- Tells an optical switch that a carriage has passed the end of its travel.
- Datum: the carriage's end face, and the centre plane of the switch's slot.
- The beam is 41 mm ahead of the end face when the carriage is at the end of its travel. The switch must trip 1 mm later.
- Slot: 5 mm wide and 9 mm deep, open at the top.
- Carriage: two M3 threads, 5.5 and 11.5 mm to one side of the slot's plane, 6 mm above the slot's floor. The end face is free for 15 mm to that side.
- In the hardest overrun, an end plate comes to 42 mm from the end face.
- Load: its own inertia only. Light oil mist and grease.
- 600 needed a year.

This is a thin blade on a small foot, with no load, so it is laser cut from 1 mm DC01 sheet, bent once and zinc plated.

The blade reaches 40 mm from the end face. The beam is then 1 mm ahead of its tip at the end of travel, which gives the trip point directly. It also stays 2 mm short of the end plate in the hardest overrun.

At 1 mm thick, the blade has 2 mm of air on each side in the 5 mm slot, so small errors in the foot don't matter. It is 8 mm high, centred on the screw line, which leaves 2 mm over the slot's floor.

The foot reaches 14.5 mm to the side and has two 3.4 mm holes for M3 screws. Two screws stop the blade from turning down into the switch. The inside bend radius is 1 mm, equal to the sheet.

The model, in build123d:

```python
"""Flag. The foot lies on the carriage's end face, and the blade points away from it."""

from build123d import *

CLEARANCE = {2: 2.4, 3: 3.4, 4: 4.5, 5: 5.5, 6: 6.6}
FLAG_T = 1
FLAG_R = 1
FLAG_H = 8
FLAG_FOOT = 14.5
FLAG_HOLES = (-11.5, -5.5)
FLAG_REACH = 40
HANGING = (Align.CENTER, Align.CENTER, Align.MAX)
ALONG_X = (1, 0, 0)
ALONG_Y = (0, 1, 0)


def outline(corners, plane=Plane.YZ):
    """A face through corners (u, v), or (u, v, radius) where they are rounded."""
    points = [corner[:2] for corner in corners]
    clockwise = sum(a[0] * b[1] - a[1] * b[0] for a, b in zip(points, points[1:] + points[:1])) < 0
    with BuildSketch(plane) as face:
        Polygon(*(points[::-1] if clockwise else points), align=None)
        for u, v, *radius in corners:
            if radius:
                fillet(face.vertices().sort_by_distance((u, v, 0))[0], radius[0])
    return face.sketch


def on_end(places, x, way=ALONG_X):
    """Planes on an end face at the (y, z) places; way points out of the metal."""
    return [Plane((x, y, z), x_dir=ALONG_Y, z_dir=way) for y, z in places]


def holes(planes, d, depth):
    with Locations(*planes):
        Cylinder(d / 2, depth, align=HANGING, mode=Mode.SUBTRACT)


reach = FLAG_REACH

y = FLAG_T / 2
bent = outline([(0, -FLAG_FOOT), (FLAG_T, -FLAG_FOOT), (FLAG_T, -y, FLAG_R), (reach, -y), (reach, y), (0, y, FLAG_R + FLAG_T)], Plane.XY)
with BuildPart() as flag:
    extrude(bent, FLAG_H / 2, both=True)
    holes(on_end([(y, 0) for y in FLAG_HOLES], FLAG_T), CLEARANCE[3], FLAG_T)

result = flag.part
```
